A glider has two drives, a screw and an oil pump, each turned by a gearmotor through a rigid sleeve coupling. This part joins the gearmotor to the driven unit and keeps their shafts in line.

Distances run from the gearhead's face.

- Gearhead: 36 mm outside, pilot 22 mm across and 2 mm high, four M3 threads on a 28 mm circle, shaft 8 mm across and 20 mm long.
- Driven unit: spigot 34.95 mm across and 2 mm high, four M4 screws on a 44 mm circle, put in from the motor's side. Its shaft stands 17 mm out toward the motor; leave 3 mm between shaft ends.
- Coupling: 18 mm across, from 10 to 34 mm, with set screws at 15 and 29 mm that must be reached after assembly.
- Torque up to 1.1 N m, dry air.
- Two per glider, 60 a year.

A rigid coupling forgives no offset, so the two pilots decide the process. The bell is turned from 6061-T6 bar, with the 22 mm and 35 mm bores cut in one chucking.

The shafts set the length: 20 + 3 + 17 = 40 mm. A 4 mm end wall takes the gearhead's pilot, and its M3 screws go in from inside the 35 mm bore.

Four 4.5 mm holes run the full length for the M4 screws. Their 7 mm heads on the 44 mm circle clear the 36 mm gearhead by 0.5 mm, and an outside diameter of 52 mm leaves them 0.5 mm from the edge.

Two 8 mm holes in one side, at 15 and 29 mm, let a key reach the coupling's set screws. They sit midway between two of the long holes.

The model, in CadQuery:

```python
"""Motor bell."""

import cadquery as cq

EDGE = 0.5
GEARHEAD_PILOT = 22
GEARHEAD_CIRCLE = 28
BELL_D, BELL_BORE, BELL_L, BELL_WALL, BELL_CIRCLE = 52, 35, 40, 4, 44
COUPLING_AT = 10
COUPLING_SCREWS = (5, 19)

bell = (
    cq.Workplane("XY")
    .circle(BELL_D / 2)
    .extrude(BELL_L)
    .faces(">Z")
    .workplane(origin=(0, 0, 0))
    .hole(GEARHEAD_PILOT)
    .faces(">Z")
    .workplane(origin=(0, 0, 0))
    .hole(BELL_BORE, BELL_L - BELL_WALL)
    .faces("<Z or >Z")
    .edges()
    .chamfer(EDGE)
)

bell = (
    bell.faces("<Z")
    .workplane(origin=(0, 0, 0))
    .polarArray(GEARHEAD_CIRCLE / 2, 0, 360, 4)
    .hole(3.4, BELL_WALL + 1)
    .faces("<Z")
    .workplane(origin=(0, 0, 0))
    .polarArray(BELL_CIRCLE / 2, 45, 360, 4)
    .hole(4.5, BELL_L + 1)
)

keyholes = (
    cq.Workplane("YZ", origin=(BELL_D / 2, 0, 0))
    .pushPoints([(0, COUPLING_AT + z) for z in COUPLING_SCREWS])
    .circle(8 / 2)
    .extrude(-11)
)

result = bell.cut(keyholes)
```
